At each end of a delivery robot's battery something must hold the pack down and stop it sliding lengthwise; that makes 4,000 a year. The pack weighs 4.5 kg, is 240 mm long and 180 wide with its top edges rounded to 3 mm, and lies on foam that should be squeezed by 1.5 mm, which puts its top 95 mm above the chassis plate. The plate offers two M4 threads at each end, 44 mm apart and 20 mm beyond the pack's end face, and an electronics tray hangs 100 mm above the plate. The robot may be laid on its front or back for repair, and the rear piece must come off without tools.

A Z-shaped strip does both jobs: an upright web stops the pack, and a lip over its top squeezes the foam as the foot is screwed down. I cut it from 2 mm steel, 70 mm wide, and bend it twice.

The lip's underside is 95 mm above the plate and reaches 13.5 mm over the pack. Its top is at 97 mm, 3 mm under the tray. The web stands 0.5 mm off the end face, and the 2 mm inner bend clears the pack's rounded edge.

Laid on its end, the robot puts 44 N on the web. Taken at the very top, that is 44 × 94 / (70 × 2² / 6) = 89 MPa at the foot, below the 140 MPa where DC01 may start to yield.

The foot turns outwards, so its two 4.5 mm holes can be reached, and thumb screws fit at the rear. The steel is tumbled and zinc plated.

CAD program (CadQuery, mm):

```python
"""Battery holder. One at each end presses the battery into its pad; the rear one has thumb screws."""

import cadquery as cq

SIDES = (1, -1)
CHASSIS_T = 4
SHEET_T = 2
THIN_T = 1.5
CLEAR = {3: 3.4, 4: 4.5, 5: 5.5, 6: 6.6}


def corners(x, y, width, length):
    return [(x + i * width / 2, y + j * length / 2) for i in SIDES for j in SIDES]


CHASSIS_Z = 67
CHASSIS_TOP = CHASSIS_Z + CHASSIS_T
BATTERY_L = 240
BATTERY_H = 89
PAD_T = 6
PAD_SQUEEZE = 1.5
BATTERY_Z = CHASSIS_TOP + THIN_T + PAD_T - PAD_SQUEEZE
HOLDER_SCREWS = corners(0, 0, 44, 280)
HOLDER_Y = BATTERY_L / 2 + 0.5 + SHEET_T


def bends(*points):
    """The edges across the strip nearest to these (y, z) points."""
    first, second = [cq.selectors.NearestToPointSelector((0, y, z)) for y, z in points]
    return first + second


front, back = HOLDER_Y, HOLDER_Y - SHEET_T
top = BATTERY_Z + BATTERY_H - CHASSIS_TOP + SHEET_T
lip_end = HOLDER_Y - SHEET_T / 2 - 15
foot_end = HOLDER_SCREWS[0][1] + 10

part = (
    cq.Workplane("YZ")
    .polyline([
        (lip_end, top),
        (front, top),
        (front, SHEET_T),
        (foot_end, SHEET_T),
        (foot_end, 0),
        (back, 0),
        (back, top - SHEET_T),
        (lip_end, top - SHEET_T),
    ])
    .close()
    .extrude(70 / 2, both=True)
    .edges(bends((back, top - SHEET_T), (front, SHEET_T)))
    .fillet(SHEET_T)
    .edges(bends((front, top), (back, 0)))
    .fillet(2 * SHEET_T)
)

holes = cq.Workplane("XY").pushPoints(HOLDER_SCREWS).circle(CLEAR[4] / 2).extrude(SHEET_T)

result = part.cut(holes)
```
